Two flat steel levers in the drive of a 10 kV earthing switch each need a fixed pin to turn on: the disc of the hand lever, and the pawl that locks it.

Measured from the face of the steel post that the pin stands on:
- The lever is 9.53 mm thick with a reamed 20 mm bore. Its inner face runs 31.2 mm out.
- It must turn freely by hand through 90° without wobbling, and be removable with a spanner.
- A 6.35 mm plate with a 31.95 mm hole lies on the post and locates the pin, which must stay there for good.
- The worst load is 1.5 kN square to the axis, acting 46 mm out, from 250 N on the hand lever at the end of its travel.
- A stop pin stands nearby; stay within 30 mm of the axis.
- Indoors, unheated, a few strokes a year.
- 240 a year.

A stepped pin does the whole job: a thick foot to weld, a shoulder to set the lever's distance, and a journal. It is turned from 31.75 mm S235 bar, which welds well and is hard enough for a few strokes a year.

The shoulder lies at 31.2 mm. The journal is 19.92 mm in diameter, so it has 0.08 mm of play in the reamed bore. It is 10.2 mm long, 0.7 mm more than the lever is thick. A washer can therefore be bolted hard against its end while the lever stays free, even if the plate is a little thick.

The end is tapped M10, 16 mm deep, for that bolt. At the shoulder the load bends the journal with 1500 × 14.8 = 22 N m, or about 31 MPa with the thread taken off. The journal is masked when the rest is painted. Left dry, the bare steel could rust and seize in the bore in an unheated room, so it is coated with a water-resistant lithium grease that stays soft in frost, as soon as the masking comes off. The lever goes on over the grease, and comes off for fresh grease whenever the switch is serviced.

The part in FreeCAD (millimetres):

```python
"""Handle pivot."""

import FreeCAD as App
import Part
from FreeCAD import Vector

PLATE_6 = 6.35
PLATE_10 = 9.53
PLATE_16 = 15.88
PLATE_19 = 19.05
PITCH = {5: 0.8, 6: 1, 8: 1.25, 10: 1.5, 12: 1.75, 16: 2}
RUN_FIT = 0.08
END_FLOAT = 0.7
SWITCH_X = 420
BEAM_L = 740
BUSH_FLANGE = (38.1, 3.2)
CHEEK_X = SWITCH_X + BEAM_L / 2 + PLATE_6  # face of the post that the pin stands on
DOG_X = CHEEK_X + BUSH_FLANGE[1] + 0.1
END_THREAD = 16
LEVER_X = DOG_X + PLATE_19 + 2.5
ROD_X = LEVER_X + PLATE_16
DISC_X = ROD_X - PLATE_10  # inner face of the handles' discs
PIVOT_PIN_D = 20
PIVOT_FOOT_D = 31.75


def turned(profile):
    """A round piece about Z from the corners of its half section."""
    points = [Vector(x, 0, z) for x, z in profile]
    face = Part.Face(Part.makePolygon(points + points[:1]))
    return face.revolve(Vector(0, 0, 0), Vector(0, 0, 1), 360)


def tapped(d, depth, mouth, way=-1):
    """The half section of a blind tapped hole, from its mouth to the drill's point."""
    core, drilled = round(d - PITCH[d] + 0.01, 1) / 2, depth + 3 * PITCH[d]
    return [(r, mouth + way * z) for r, z in ((d / 2, 0), (d / 2, depth), (core, depth), (core, drilled), (0, drilled + 0.6 * core))]


seat = DISC_X - CHEEK_X
play = END_FLOAT

top, foot, r = ROD_X + play - CHEEK_X, PIVOT_FOOT_D / 2, (PIVOT_PIN_D - RUN_FIT) / 2

result = turned([
    (0, 0),
    (foot, 0),
    (foot, seat - 1),
    (foot - 1, seat),
    (r, seat),  # the journal is kept free of paint, and greased
    (r, top - 0.5),
    (r - 0.5, top),
    *tapped(10, END_THREAD, top),
])
Part.show(result)
```
